- Running surface of a guide wheel that rolls in the slot of an aluminium profile on a small engraver.
- Seven in each machine, 70,000 a year.
- Datum: the wheel's axis and mid-plane.
- Slot: 90° vee, 9.2 mm wide at the profile's face and 6.2 mm at 1.5 mm depth. Below 1.8 mm it opens to 11 mm. The face lies 9.95 mm from the axis, which includes 0.05 mm of preload.
- Two bearings, 16 outside and 5 wide, sit side by side with a 1 mm shim between their inner rings. Their shields are 13.6 across and lie 0.3 mm below the ring's face.
- Parts on the axle start 5.5 mm either side of the mid-plane.
- At two of the wheels a toothed belt, 6 mm wide and 1.38 mm thick, passes between the rim and the slot's floor, which is 5.9 mm deep. Its back bears on the rim and bends about 70° round it, out of the slot to the motor's pulley.
- Load: about 20 N along the axle and as much across it, at up to 83 mm/s.
- Dry, dusty indoor air, no lubrication.

Acetal runs dry on aluminium, and its rod turns cleanly. Moulding would suit 70,000 a year, but would leave a parting line on the rim or shrinkage in a 4 mm wall. I turn the tyre in one chucking, so that both bearing seats and the vee share an axis.

The rim is 24 mm across with a 5.2 mm flat, which passes the slot's 6.2 mm neck. Flanks at 45° on each side meet the vee before the rim touches the profile. The rim reaches 2.05 mm into the slot and leaves 3.85 mm for the belt.

Each seat is 15.92 mm, a press of 0.08 mm on the bearing. A rib 1 mm thick separates the seats and matches the shim, so the inner and outer rings are spaced alike. Its 13.5 mm bore lets a boring tool reach the far seat, and the recessed shields stay clear of it.

The width is 10.2 mm, so the bearings stand out 0.4 mm each side and the tyre's sides rub on nothing.

The model, in CadQuery:

```python
"""Tyre."""

import cadquery as cq

TYRE_D, TYRE_W, TYRE_FLAT, TYRE_RIB_D, TYRE_PRESS = 24, 10.2, 5.2, 13.5, 0.08
BEARING_D = 16
WHEEL_SHIM = 1


def turned(outline):
    """A piece revolved about z from (radius, height) corners."""
    return cq.Workplane("XZ").polyline(outline).close().revolve(360, (0, 0), (0, 1))


rim, side, seat = TYRE_D / 2, TYRE_W / 2, (BEARING_D - TYRE_PRESS) / 2
half = [
    (rim, TYRE_FLAT / 2),
    (rim - side + TYRE_FLAT / 2, side),
    (seat + 0.3, side),
    (seat, side - 0.3),
    (seat, WHEEL_SHIM / 2),
    (TYRE_RIB_D / 2, WHEEL_SHIM / 2),
]

result = turned(half + [(r, -z) for r, z in half[::-1]])
```
